A ball bearing, 50 × 65 × 7 mm, supports one side of a robot's wrist. It is pressed into the forearm casting, flush with a flat face, and something has to keep its outer ring from creeping out. The inner ring turns, and slides freely on its shaft, so there is hardly any axial load.

The same part must shut in an 8 mm steel stop pin. The pin's end is flush with the face, 38.5 mm from the bearing's axis, at 0°. At 165° on the same radius a 4 mm gauge pin has to pass into the casting when the wrist is zeroed; otherwise a rubber plug made for a 4.5 mm hole closes the place.

The face is solid metal out to 87 mm diameter. A belt runs 10 mm above it. It is a covered space, but damp can get in. Plan for 2,000 a year, removable with hand tools.

With so little load, a flat ring does the job. I cut it by laser from 2 mm stainless 304, which needs no coating in the damp, and tumble it to take off the burr.

The bore is 61 mm. It laps the outer ring by 2 mm all round and stays well clear of the turning inner ring. The outside is 86 mm: the stop pin reaches out to 42.5 mm radius, and the ring covers it to 43 mm.

Four M3 screws on a 75 mm circle hold it, at 45° to the pin so that none comes near it. Ring and cap heads stand 5 mm high, half the way to the belt. A 4.5 mm hole at 165° lets the gauge pin through and takes the plug. Four screws out, and both pin and bearing can be reached.

The model, in build123d:

```python
"""Bearing retainer."""

import math
from collections import namedtuple
from build123d import *

CENTRE = (0, 0)


def polar(r, angle, at=CENTRE):
    return at[0] + r * math.cos(math.radians(angle)), at[1] + r * math.sin(math.radians(angle))


def ring(d, n, at=CENTRE, start=None):
    """A bolt circle, which straddles the first axis unless a start angle is given."""
    return [polar(d / 2, (180 / n if start is None else start) + 360 * k / n, at) for k in range(n)]


CLEAR = {3: 3.4, 4: 4.5, 5: 5.5, 6: 6.6, 8: 9, 10: 11}


class Stop(namedtuple("Stop", "r angle d run length depth buffer")):
    """A hard stop: a steel pin, or a dog whose round ends lie `run` apart, travels in a track with a urethane buffer at each end."""
    width = property(lambda self: self.d + (2 if self.run else 1))
    cradle = property(lambda self: self.buffer - (self.width - self.d) / 2)

    def ends(self, axis=CENTRE):
        return [polar(side * self.run / 2, self.angle + 90, polar(self.r - 0.4, self.angle, axis)) for side in (-1, 1)]


STOPS = {"J1": Stop(77, -90, 12, 0, 45, 44, 18), "J2": Stop(56, 0, 12, 20, 30, 20.5, 6), "J3": Stop(45, 0, 10, 10, 25, 16, 6), "J5": Stop(38.5, 90, 8, 0, 18, 6.5, 5)}
ZERO_PORT = 4.5
ZERO_ANGLE = {"J2": 165, "J3": 240, "J5": 165}
RETAINER, RETAINER_PCD = (61, 86, 2), 75  # this ring shuts in the support bearing's outer ring and the stop pin


def zero_hole(joint, axis=CENTRE, turned_by=0):
    return [polar(STOPS[joint].r, ZERO_ANGLE[joint] + turned_by, axis)]


def pierce(points, d):
    with Locations(*points):
        Circle(d / 2, mode=Mode.SUBTRACT)


bore, outside, thick = RETAINER
with BuildPart() as retainer:
    with BuildSketch():
        Circle(outside / 2)
        pierce([CENTRE], bore)
        pierce(ring(RETAINER_PCD, 4), CLEAR[3])
        pierce(zero_hole("J5"), ZERO_PORT)
    extrude(amount=thick)

result = retainer.part
```
